Job: the front and side walls of a small box that shields an encoder's connector on a motor. Other pieces close its ends. Datum is the box's centre, x across, y up, in mm.

- Four posts at (±15, −44) and (±15, 36) rise 35 from a back plate. The box sits on their ends and is held by M4 screws from the front.
- A foam seal on the plate needs the walls' edges 1.4 from the plate.
- End pieces, 1.52 sheet and 38.76 wide, are welded in. Their outer faces lie at y = 52 and −52. The top one carries the connector and has its own side flaps, which reach down to y = 41 and lap inside your walls.

It must stand splashes and the pull of a cable plug. We make 3,000 a year and want no special tool for it.

Three walls from one sheet make a plain channel with two bends and no seam along its length. I laser-cut it from 1.52 mm DC01, which folds and welds easily, and it is painted after welding.

The channel is 42 mm wide. That leaves 38.96 mm inside, so the end pieces slip in with 0.1 mm a side for the weld. The walls' depth follows from the posts: 35 + 1.52 − 1.4 = 35.12 mm.

The front runs the full 104 mm, from end face to end face. The side walls stop at y = 42, because the top piece's flaps form the sides above that; 1 mm of overlap remains for the seam.

The four 4.5 mm holes sit over the posts. Their edges come within about 1.2 mm of the bends, which have an inside radius of 1 mm, and folding would pull them oval. They are therefore drilled after bending.

The part in CadQuery (millimetres):

```python
"""Signal box. A channel with its face on z = 0. Top and bottom are TIG-welded in along all their seams, and the beads are dressed flush."""

import cadquery as cq

CLEARANCE = {2: 2.4, 2.5: 2.7, 3: 3.4, 4: 4.5, 5: 5.5, 6: 6.6}
SIGNAL_W = 42
SIGNAL_H = 104
SIDE_TOP = 42
SHEET_T = 1.52
BEND_R = 1
SIGNAL_GAP = 1.4
POSTS = [(x, y) for x in (-15, 15) for y in (-44, 36)]
POST_L = 35
SIGNAL_DEPTH = POST_L + SHEET_T - SIGNAL_GAP
BEND_OUT = BEND_R + SHEET_T


def channel(width, depth, plane):
    """The section of sheet folded to a U, its outer back on the plane's x axis."""
    outer, inner = width / 2, width / 2 - SHEET_T
    flat = width / 2 - BEND_OUT
    return (
        cq.Workplane(plane)
        .moveTo(-outer, depth)
        .lineTo(-outer, BEND_OUT)
        .tangentArcPoint((-flat, 0), relative=False)
        .lineTo(flat, 0)
        .tangentArcPoint((outer, BEND_OUT), relative=False)
        .lineTo(outer, depth)
        .lineTo(inner, depth)
        .lineTo(inner, BEND_OUT)
        .tangentArcPoint((flat, SHEET_T), relative=False)
        .lineTo(-flat, SHEET_T)
        .tangentArcPoint((-inner, BEND_OUT), relative=False)
        .lineTo(-inner, depth)
        .close()
    )


box = channel(SIGNAL_W, SIGNAL_DEPTH, cq.Plane.named("XZ", origin=(0, -SIGNAL_H / 2, 0))).extrude(-(SIGNAL_H / 2 + SIDE_TOP))
box = box.union(
    cq.Workplane("XY").box(SIGNAL_W - 2 * BEND_OUT, SIGNAL_H, SHEET_T, centered=(True, True, False))
)
box = box.cut(cq.Workplane("XY").pushPoints(POSTS).circle(CLEARANCE[4] / 2).extrude(SHEET_T))

result = box
```
